- Closes the front of a cleaning robot and carries its low sensors. 1,000 a year; splashes and knocks.
- Datum: floor under the robot's middle; x left, y back, z up.
- Wheel covers meet it at y −12, half width 332 at z 200. The tank's underside is at z 356, and at 556 over the nose. A contact edge ends at z 94.
- M5 threads in the chassis: (±72, −356, 520), (±118, −322, 219), (±324, −28, 194).
- Lidar 84 × 55, its cap 88 wide, hung upside down at (0, −378), base at z 227, by three M4 screws 26 mm left, right and ahead of its middle; it needs more than a half circle of free view.
- Cameras 80 × 18 look ahead at z 352, held by the chassis, and at z 146, held by this piece through a plate with screws at (±48, −410, 146).
- Two pairs of 20 mm sonar probes round x ±168, z 244; 22 mm lamps at x ±256, z 230.
- Drop sensors look out at (±140, −352, 295), 40 degrees down.

The lidar's view rules the shape. A slot from about 166 to 296 mm high runs round the front, some 50 mm deep, and the lidar hangs in it under a chin. The slot's end walls face ahead and take the lamps. The lamp holes are 22.3 mm wide, since 22 mm would leave the lamps' 22 mm threads no play.

Chin, camera pocket and bosses stand on one wall, which a formed sheet can't give. So it is injection moulded in ABS, 3.5 mm thick, and everything possible draws toward the nose. The chin's screw slots open to the back for the same reason. The sonar, drop sensor and side screw holes look other ways. They are drilled in a jig, which saves slides in a large mould.

Six screws hold it. Four go in from the front, their heads sunk in 11 mm wells and their bosses reaching back to the steel. At the sides, pairs of ribs bear on the brackets under countersunk heads. The lower edge ends at 95 mm, just above the contact edge.

CAD program (CadQuery, mm):

```python
"""Front shell."""

import math
import cadquery as cq

SIDES = (-1, 1)  # right, left
AHEAD = (0, -1, 0)
BACK = (0, 1, 0)
LEFT = (1, 0, 0)
CLEAR = {3: 3.4, 4: 4.5, 5: 5.5, 6: 6.6, 8: 9}  # clearance holes, ISO 273
DRAFT = math.tan(math.radians(1))
MITRE = math.tan(math.radians(22.5))  # how far a 45 degree crease moves with the wall


def level(z):
    """Sketch plane with x and y, at height z."""
    return cq.Plane((0, 0, z), (1, 0, 0), (0, 0, 1))


def across(y):
    """Sketch plane with x and z, at y; it extrudes toward the nose."""
    return cq.Plane((0, y, 0), (1, 0, 0), (0, -1, 0))


def along(x):
    """Sketch plane with y and z, at x; it extrudes to the left."""
    return cq.Plane((x, 0, 0), (0, 1, 0), (1, 0, 0))


def facing(at, way):
    """A place whose z points along way."""
    way = cq.Vector(way).normalized()
    x_dir = cq.Vector(BACK) if abs(way.x) > 0.999 else cq.Vector(LEFT) - way * way.x
    return cq.Plane(at, x_dir, way)


def mirrored(half):
    """An outline that is symmetric about its second axis, from the corners of its positive half."""
    return [*half, *((-c[0], *c[1:]) for c in reversed(half) if c[0])]


def oblong(x0, x1, y0, y1, r=0):
    return [(x0, y0, r), (x1, y0, r), (x1, y1, r), (x0, y1, r)]


def rounded(before, corner, after, grow=0):
    """Start, middle and end of the round at a corner (u, v, radius), moved to the right of the way by grow."""
    p = cq.Vector(*corner[:2])
    a, b = (p - cq.Vector(*before[:2])).normalized(), (cq.Vector(*after[:2]) - p).normalized()
    turn = math.atan2(a.cross(b).z, a.dot(b))
    p = p + cq.Vector(a.y + b.y, -a.x - b.x) * (grow / (1 + a.dot(b)))
    radius = max(corner[2] + grow * math.copysign(1, turn), 0.5) if len(corner) > 2 and corner[2] else 0
    leg = radius * abs(math.tan(turn / 2))
    return p - a * leg, p + (b - a).normalized() * (radius / math.cos(turn / 2) - radius) if leg else p, p + b * leg


def figure(corners, plane, grow=0):
    """A wire through corners (u, v) or (u, v, radius), larger all round by grow."""
    if sum(p[0] * q[1] - q[0] * p[1] for p, q in zip(corners, [*corners[1:], corners[0]])) < 0:
        corners = corners[::-1]
    rounds = [rounded(corners[k - 1], c, corners[(k + 1) % len(corners)], grow) for k, c in enumerate(corners)]
    edges = []
    for (start, middle, end), following in zip(rounds, [*rounds[1:], rounds[0]]):
        if (end - start).Length > 1e-6:
            edges.append(cq.Edge.makeThreePointArc(start, middle, end))
        if (following[0] - end).Length > 1e-6:
            edges.append(cq.Edge.makeLine(end, following[0]))
    return cq.Wire.assembleEdges(edges).moved(cq.Location(plane))


def slab(corners, plane, amount, grow=0):
    return cq.Solid.extrudeLinear(figure(corners, plane, grow), [], plane.zDir * amount)


def loft(*sections):
    return cq.Solid.makeLoft(list(sections), True)


def rod(at, way, d, length, end_d=None):
    """A cylinder, or a cone that ends at end_d, from a point along way."""
    solid = cq.Solid.makeCone(d / 2, end_d / 2, length) if end_d else cq.Solid.makeCylinder(d / 2, length)
    return solid.moved(cq.Location(facing(at, way)))


def pegs(points, way, d, length, end_d=None):
    return [rod(p, way, d, length, end_d) for p in points]


def countersink(at, way, m, depth):
    """The hole for an ISO 10642 screw whose head lies at a point."""
    head, bore = 1.12 * m, CLEAR[m] / 2
    hole = (
        cq.Workplane("XZ")
        .polyline([(0, -3), (head + 3, -3), (bore, head - bore), (bore, depth), (0, depth)])
        .close()
        .revolve(360, (0, 0, 0), (0, 1, 0))
    )
    return hole.val().moved(cq.Location(facing(at, way)))


def both(points):
    """The points on the left and their mirror images on the right."""
    return [(side * p[0], *p[1:]) for p in points for side in SIDES]


FULLNESS = 2.15  # 2 would be an ellipse


def reach(angle, a, b, n=FULLNESS):
    """Radius of a full oval, at an angle from the nose."""
    return (abs(math.sin(angle) / a) ** n + abs(math.cos(angle) / b) ** n) ** (-1 / n)


def flank(y, a, b, n=FULLNESS):
    """Half width of a full oval at y."""
    return a * (1 - abs(y / b) ** n) ** (1 / n)


def normal(x, y, a, b):
    """The level outward direction at a point of a full oval."""
    return cq.Vector(*(math.copysign(abs(v / s) ** (FULLNESS - 1) / s, v) for v, s in ((x, a), (y, b)))).normalized()


def oval(z, a, b):
    angles = [math.pi + math.tau * k / 32 for k in range(32)]
    points = [cq.Vector(reach(t, a, b) * math.sin(t), -reach(t, a, b) * math.cos(t), z) for t in angles]
    return cq.Wire.assembleEdges([cq.Edge.makeSpline(points, periodic=True, parameters=list(range(33)))])


def barrel(rows, a, b, wall=0, ruled=True):
    """A loft of ovals through rows of (z, more width, more length), less a wall."""
    line = [(r[2], r[0]) for r in rows]
    line = [(2 * line[0][0] - line[1][0], 2 * line[0][1] - line[1][1]), *line, (2 * line[-1][0] - line[-2][0], 2 * line[-1][1] - line[-2][1])]
    moved = [rounded(*line[k : k + 3], -wall)[0] for k in range(len(rows))]
    return cq.Solid.makeLoft([oval(p.y, a + r[1] + p.x - r[2], b + p.x) for r, p in zip(rows, moved)], ruled)


def hollow(outer, room):
    """The wall between a body and a room that lies wholly inside it."""
    box = cq.Solid.makeBox(2000, 2000, 2000, cq.Vector(-1000, -1000, -500))
    parts = box.split(outer.Shells()[0], room.Shells()[0]).Solids()
    return min((p for p in parts if len(p.Shells()) == 2), key=lambda p: p.Volume())


def between(table, at, column=1):
    """Reads a table of rows on a straight line between its two nearest rows."""
    low, high = next((pair for pair in zip(table, table[1:]) if at <= pair[1][0]), table[-2:])
    return low[column] + (high[column] - low[column]) * (at - low[0]) / (high[0] - low[0])


UNROLLED = 370  # radius at which an edge that runs round the barrel is laid out


def hem(corners, drop, radius, height=None):
    """An edge round the barrel through corners (degrees from the nose, z, radius), the same on both sides. It is moved square to itself by drop and lies at radius(angle, z); with height it is laid flat."""
    half = [(math.radians(c[0]) * UNROLLED, *c[1:]) for c in corners]
    line = [(-math.pi * UNROLLED, half[-1][1]), *((-c[0], *c[1:]) for c in half[::-1]), *half, (math.pi * UNROLLED, half[-1][1])]
    flat, last = [], cq.Vector(*line[0])
    for trio in zip(line, line[1:], line[2:]):
        start, middle, end = rounded(*trio)
        flat += [cq.Edge.makeLine(last, start), cq.Edge.makeThreePointArc(start, middle, end)]
        last = end
    flat.append(cq.Edge.makeLine(last, cq.Vector(*line[-1])))

    def spot(edge, part):
        p, way = edge.positionAt(part), edge.tangentAt(part)
        angle, r = p.x / UNROLLED, radius(p.x / UNROLLED, p.y)
        way = cq.Vector(way.x * r / UNROLLED, way.y).normalized()
        angle, z = angle + drop * way.y / r, p.y - drop * way.x
        return cq.Vector(radius(angle, z) * math.sin(angle), -radius(angle, z) * math.cos(angle), height or z)

    edges = []
    for edge in flat:
        count = 4 + int(edge.Length() / 55)
        edges.append(cq.Edge.makeSpline([spot(edge, k / count) for k in range(count + 1)], parameters=list(range(count + 1))))
    return cq.Wire.assembleEdges(edges)


HALF_W, HALF_L = 332, 418  # half width and half length of the oval that the rows below add to
TANK_Z = 356
NOSE_Z = 556
SOLE = [(20, NOSE_Z, 30), (22.5, TANK_Z, 35)]
SHELL_WALL = 3.5
SKIRT = [(40, 3, 12), (124, 2, 10), (200, 0, 4), (300, -6, -5), (420, -8, -8), (580, -9, -9)]
FLARE = [(60, 5, 21), (108, 5, 21), (132, -3, 2)]
SLOT = [(150, 9, 17), (166, -7, -1), (168, -50, -50), (294, -50, -50), (296, -14, -13), (312, 2, 3)]
SLOT_END = -212  # the wall that carries the lamps
SEAM_Y = -12
SKIRT_Z = 95
SKIRT_TOP = 354
SKIRT_BEVEL = 12
NOSE_OUTLINE = mirrored([(400, SKIRT_Z), (400, SKIRT_TOP), (144, SKIRT_TOP, 38), (127, NOSE_Z - 3, 28)])
CAMERA_Z, LOW_CAMERA_Z = 352, 146
CAMERA_EARS = 48
LOW_CAMERA_SEAT = -410
LOW_CAMERA_SCREWS = both([(CAMERA_EARS, LOW_CAMERA_SEAT, LOW_CAMERA_Z)])
POCKET_FLOOR, CAMERA_WINDOW = -380, 37  # half the window's width; the outer lenses reach 32.5
CHIN_Z, LOW_LIDAR_Y = 227, -378
LIDAR_SCREWS = [(-26, 0, 0), (26, 0, 0), (0, 26, 0)]
LIDAR_PORT = 6  # its cable leaves the base so far ahead of the middle, as it hangs upside down
LOW_LIDAR = cq.Location((0, LOW_LIDAR_Y, CHIN_Z), (1, 0, 0), 179)  # it hangs under the chin, and leans with its draft
NOSE_BRACKET_Y, NOSE_BAR_Y = -356, -322
NOSE_SCREWS = both([(72, -396, 520)])
SLOT_SCREWS = both([(118, -336, 219)])
SIDE_BRACKET_X = 324
SIDE_SCREWS = both([(331.5, -28, 194)])
LAMPS = both([(256, SLOT_END, 230)])
DROP_X, DROP_TILT, DROP_WINDOW_D = 140, 40, 14
DROP_WINDOWS = both([(DROP_X, -352, 295)])
DROP_BEAM = cq.Vector(0, -math.cos(math.radians(DROP_TILT)), -math.sin(math.radians(DROP_TILT)))
SONAR_X, SONAR_Z, SONAR_PITCH, SONAR_D, SONAR_SINK = 168, 244, 24, 20, 1
SONAR_Y = -flank(SONAR_X, HALF_L + SLOT[2][2] - SONAR_SINK, HALF_W + SLOT[2][1] - SONAR_SINK)
SONARS = [facing((side * SONAR_X, SONAR_Y, SONAR_Z), normal(side * SONAR_X, SONAR_Y, HALF_W + SLOT[2][1], HALF_L + SLOT[2][2])) for side in SIDES]


def on_skirt(out):
    return lambda angle, z: reach(angle, HALF_W + between(SKIRT, z, 1) + out, HALF_L + between(SKIRT, z, 2) + out)


def front_body(wall=0):
    slot = slab(oblong(-560, SLOT_END, 157, 305, 30), along(-400), 800, wall)
    slot = slot.cut(barrel([(130, 29, 37), *SLOT[1:-1], (332, 22, 23)], HALF_W, HALF_L, wall))

    edge = SKIRT_BEVEL + TANK_Z - SKIRT_TOP + math.sqrt(2) * wall
    rings = [hem(SOLE, edge + out, on_skirt(out)) for out in (4 - wall, -24 - wall)]
    above = loft(hem(SOLE, 0, on_skirt(60), 700), *rings, hem(SOLE, edge - 24 - wall, on_skirt(-34 - wall), 620))

    def chin(y, low, high, rise):
        lean = DRAFT * (y - LOW_LIDAR_Y)
        return figure(mirrored([(low, CHIN_Z - lean + rise, 14), (high, 318 + lean - rise, 8)]), across(y), -wall)

    bezel = oblong(-60, 60, CAMERA_Z - 41, CAMERA_Z + 40, 10)
    mouth = oblong(-53, 53, CAMERA_Z - 30, CAMERA_Z + 30, 3)
    floor = oblong(-CAMERA_WINDOW - 3, CAMERA_WINDOW + 3, CAMERA_Z - 14, CAMERA_Z + 14, 3)
    return (
        barrel(SKIRT, HALF_W, HALF_L, wall, ruled=False)
        .fuse(barrel(FLARE, HALF_W, HALF_L, wall))
        .intersect(cq.Solid.makeBox(800, 530 - wall, 500 - 2 * wall, cq.Vector(-400, -500, 70 + wall)))
        .cut(above)
        .cut(*slot.Solids())
        .fuse(loft(chin(-423 + wall, 45, 58, 5), chin(-417 + MITRE * wall, 51, 65, 0), chin(-335, 94, 112, 0)))
        .fuse(loft(figure(bezel, across(-428 + wall), -0.6 * wall), figure(bezel, across(-392), 16 - 1.1 * wall)))
        .cut(loft(figure(mouth, across(-432), 1.1 * wall), figure(floor, across(POCKET_FLOOR + wall), 0.6 * wall)))
    )


def screw_wells():
    """The room for the heads of the four screws in the nose."""
    return pegs([*NOSE_SCREWS, *SLOT_SCREWS], AHEAD, 11, 16, 11.6)


def front_bosses():
    bosses = []
    for points, seat, rows in ((NOSE_SCREWS, NOSE_BRACKET_Y, SKIRT), (SLOT_SCREWS, NOSE_BAR_Y, SLOT[2:4])):
        heads = pegs([(x, y + 3, z) for x, y, z in points], AHEAD, 16, 24, 17)
        stems = pegs([(x, seat, z) for x, y, z in points], AHEAD, 10.5, seat - points[0][1], 12)
        pair = heads[0].fuse(heads[1], *stems)
        bosses += pair.intersect(barrel(rows, HALF_W, HALF_L, SHELL_WALL / 2, ruled=False)).Solids()

    low = pegs(LOW_CAMERA_SCREWS, AHEAD, 6.5, 20, 7.2)
    for x, y, z in SIDE_SCREWS:  # ribs under the screw's head, which seat on the side brackets
        for rib in (z - 3.8, z + 3.8):
            ends = []
            for at, lean, t in ((SEAM_Y - 2, 0.3, 0.7), (y - 80, -0.7, 1.7)):
                x0, x1 = sorted((math.copysign(SIDE_BRACKET_X + lean, x), math.copysign(340, x)))
                ends.append(figure(oblong(x0, x1, rib - t, rib + t), across(at)))
            low.append(loft(*ends))
    bosses += low[0].fuse(*low[1:]).intersect(barrel(SKIRT, HALF_W, HALF_L, SHELL_WALL / 2, ruled=False)).Solids()
    return bosses


def edge_draft(z, way, start, end, inner):
    """What is taken off a level edge of a shell at its sides, from y = start on, where it runs along the mould's pull."""
    wedge = [(start, z), (end, z - way * 0.55 * DRAFT * abs(end - start)), (end, z + way * 30), (start, z + way * 30)]
    return [slab(wedge, along(side * inner), side * 200) for side in SIDES]


def front_drafts():
    return [*edge_draft(SKIRT_Z, -1, -290, 0, 200), *edge_draft(SKIRT_TOP, 1, -270, 0, 200)]


def front_drillings():
    """Place, direction, diameter and depth of the holes for the sonar probes and the drop sensors' beams."""
    sonars = [(place.toWorldCoords((side * SONAR_PITCH / 2, 0, 2)), place.zDir * -1, SONAR_D, 8) for place in SONARS for side in SIDES]
    return [*sonars, *((cq.Vector(*p) + DROP_BEAM * 12, DROP_BEAM * -1, DROP_WINDOW_D, 28) for p in DROP_WINDOWS)]


def lidar_slots():
    """The screws and the cable of the lower lidar pass the chin's floor in slots that open to the back."""
    slots = []
    for x, y, d in [*((x, y, CLEAR[4]) for x, y, z in LIDAR_SCREWS), (0, LIDAR_PORT, 12)]:
        front, mouth = y + d / 2, d / 2 + DRAFT * (y + 30)
        slots.append(slab([(x - mouth, -30), (x + mouth, -30), (x + d / 2, front, 0.45 * d), (x - d / 2, front, 0.45 * d)], level(1), -6))
    return [slot.moved(LOW_LIDAR) for slot in slots[0].fuse(*slots[1:]).Solids()]


def front_openings():
    window = oblong(-41, 41, LOW_CAMERA_Z - 10, LOW_CAMERA_Z + 10, 7)
    niche = [
        figure(oblong(-45.5 - grow, 45.5 + grow, 170 - grow, CHIN_Z + 0.05 - DRAFT * (y - LOW_LIDAR_Y), 4), across(y))
        for y, grow in ((-340, 0), (-371, 0.5))
    ]
    openings = [
        *screw_wells(),
        *pegs([*NOSE_SCREWS, *SLOT_SCREWS], BACK, 5.5, 45, 6.5),
        *pegs(LOW_CAMERA_SCREWS, AHEAD, 2.3, 10),
        *pegs([(x, y - 1, z) for x, y, z in LAMPS], BACK, 22.3, 6),  # with play for a 22 mm thread
        slab(oblong(-CAMERA_WINDOW, CAMERA_WINDOW, CAMERA_Z - 9, CAMERA_Z + 9, 4), across(POCKET_FLOOR + 6), 8),
        loft(*(figure(window, across(y), grow) for y, grow in ((LOW_CAMERA_SEAT, 0), (-423, 0.3), (-431, 6)))),  # with a bevelled surround
        loft(*niche),  # behind the lower lidar
    ]
    return openings[0].fuse(*openings[1:]).Solids()


def sonar_fields():
    """Each pair of sonars lies in a sunk field."""
    right, left = [slab(oblong(x - 23, x + 23, SONAR_Z - 15, SONAR_Z + 15, 12), across(-270), 70) for x in (-SONAR_X, SONAR_X)]
    return right.fuse(left).cut(barrel(SLOT[2:4], HALF_W, HALF_L, SONAR_SINK)).Solids()


def front_moulding():
    return (
        hollow(front_body(), front_body(SHELL_WALL))
        .intersect(slab(NOSE_OUTLINE, across(SEAM_Y), 460))
        .fuse(*front_bosses())
        .cut(*front_openings(), *sonar_fields(), *front_drafts())
        .cut(*lidar_slots())
    )


def make_front_shell():
    drillings = [rod(*hole) for hole in front_drillings()]
    countersinks = [countersink(p, (-p[0], 0, 0), 5, 12) for p in SIDE_SCREWS]
    return front_moulding().cut(*drillings, *countersinks)


result = cq.Workplane(obj=make_front_shell())
```
